Each of a motor's twelve stator teeth needs an insulating cap at both ends, 1.2 million a year, to carry 43 turns of 0.75 mm wire at 220 V and up to 120 °C. Taking radii from the motor's axis and heights from the stack's end face, the tooth is 5.8 mm wide from 25.7 to 33 mm radius, with a 9.6 mm shoe inside it down to the 24.5 mm bore, a 1.5 mm hole at 34.3 mm, and two sheet pegs 0.25 mm high at 28 and 31 mm; slot paper stands 2.5 mm up along both flanks. At one end of the stack the cap also holds two 1 mm solder pins with 1.18 mm knurled feet, 3 mm deep, at 34.3 mm and 4.3 mm to each side, and seats a circuit board 9 mm up; the housing leaves 36.2 mm of radius.

The pins are soldered while they stand in the plastic, so I choose PPS-GF40, which stands that heat and flows into thin walls. The part is moulded with its parting at the face on the stack.

The saddle under the coil is 3 mm high with rounded edges, so the wire bends gently. It is 5.76 mm wide, just inside the tooth, and the slot paper can stand up beside it and overlap the joint. An inner wall 7 mm high and an outer one 6.2 mm high keep the turns from sliding off. A narrower block on the outer wall rises to 9 mm, backs the highest turns and seats the board.

A 1.4 mm peg enters the stack's hole and locates the cap until the coil clamps it. The saddle is hollow underneath, which clears the sheet pegs and evens out the wall. Holes of 1.1 mm grip the pins' 1.18 mm feet.

CAD program (CadQuery, mm):

```python
"""Tooth insulator."""

import math
import cadquery as cq

STATOR_BORE = 49
TOOTH_W = 5.8
YOKE_X = 33
SHOE_X = 25.7
PEG_X, PEG_D = 34.3, 1.5
CAP_T, CAP_H, CAP_R, CAP_EDGE, CAP_INNER, PIN_LEDGE = 3, 9, 35.9, 0.7, (7.4, 7), 6.2
PIN_Y = 4.3
PIN_IN = 3
PIN_SEAT_D = 1.1


def make_tooth_insulator():
    """It stays inside the sheet's outline, so that the slot paper can stand up beside it."""
    core, back, (inner_w, inner_h) = TOOTH_W / 2 - 0.02, YOKE_X + 0.02, CAP_INNER
    cap = (
        cq.Workplane("YZ", origin=(SHOE_X - 0.5, 0, 0))
        .polyline([(core, 0), (core - 0.03, CAP_T), (0.03 - core, CAP_T), (-core, 0)])
        .close()
        .extrude(back - SHOE_X + 1)
        .edges("|X and >Z")
        .fillet(CAP_EDGE)
    )

    # inner coil support
    inner_r = STATOR_BORE / 2 + 0.15
    inner_x = math.sqrt(inner_r**2 - (inner_w / 2) ** 2)
    inner_support = (
        cq.Workplane("XY")
        .moveTo(inner_x, -inner_w / 2)
        .lineTo(SHOE_X - 0.3, -inner_w / 2)
        .lineTo(SHOE_X - 0.02, 0.1 - core)
        .lineTo(SHOE_X - 0.02, core - 0.1)
        .lineTo(SHOE_X - 0.3, inner_w / 2)
        .lineTo(inner_x, inner_w / 2)
        .threePointArc((inner_r, 0), (inner_x, -inner_w / 2))
        .close()
        .extrude(inner_h, taper=0.6)
    )
    cap = cap.union(inner_support)

    for width, height in ((14.6, PIN_LEDGE), (5, CAP_H)):  # outer support, and the seat of the circuit board
        rim_x = math.sqrt(CAP_R**2 - (width / 2) ** 2)
        outer_support = (
            cq.Workplane("XY")
            .moveTo(back, -width / 2)
            .lineTo(rim_x, -width / 2)
            .threePointArc((CAP_R, 0), (rim_x, width / 2))
            .lineTo(back, width / 2)
            .close()
            .extrude(height, taper=0.6)
        )
        cap = cap.union(outer_support)

    # cored out over the sheet pegs
    pocket = cq.Sketch().rect(YOKE_X - SHOE_X - 1.5, TOOTH_W - 2.5).vertices().fillet(0.6)
    cap = cap.cut(
        cq.Workplane("XY", origin=((SHOE_X + YOKE_X) / 2, 0, 0))
        .placeSketch(pocket)
        .extrude(CAP_T - 1.2, taper=2)
    )

    peg = (
        cq.Workplane("XY", origin=(PEG_X, 0, 0))
        .workplane(invert=True)
        .circle(PEG_D / 2 - 0.05)
        .extrude(2, taper=2)
    )
    cap = cap.union(peg)

    return (
        cap.copyWorkplane(cq.Workplane("XY", origin=(0, 0, PIN_LEDGE)))
        .pushPoints([(PEG_X, y) for y in (-PIN_Y, PIN_Y)])
        .hole(PIN_SEAT_D, PIN_IN)
    )


result = make_tooth_insulator()
```
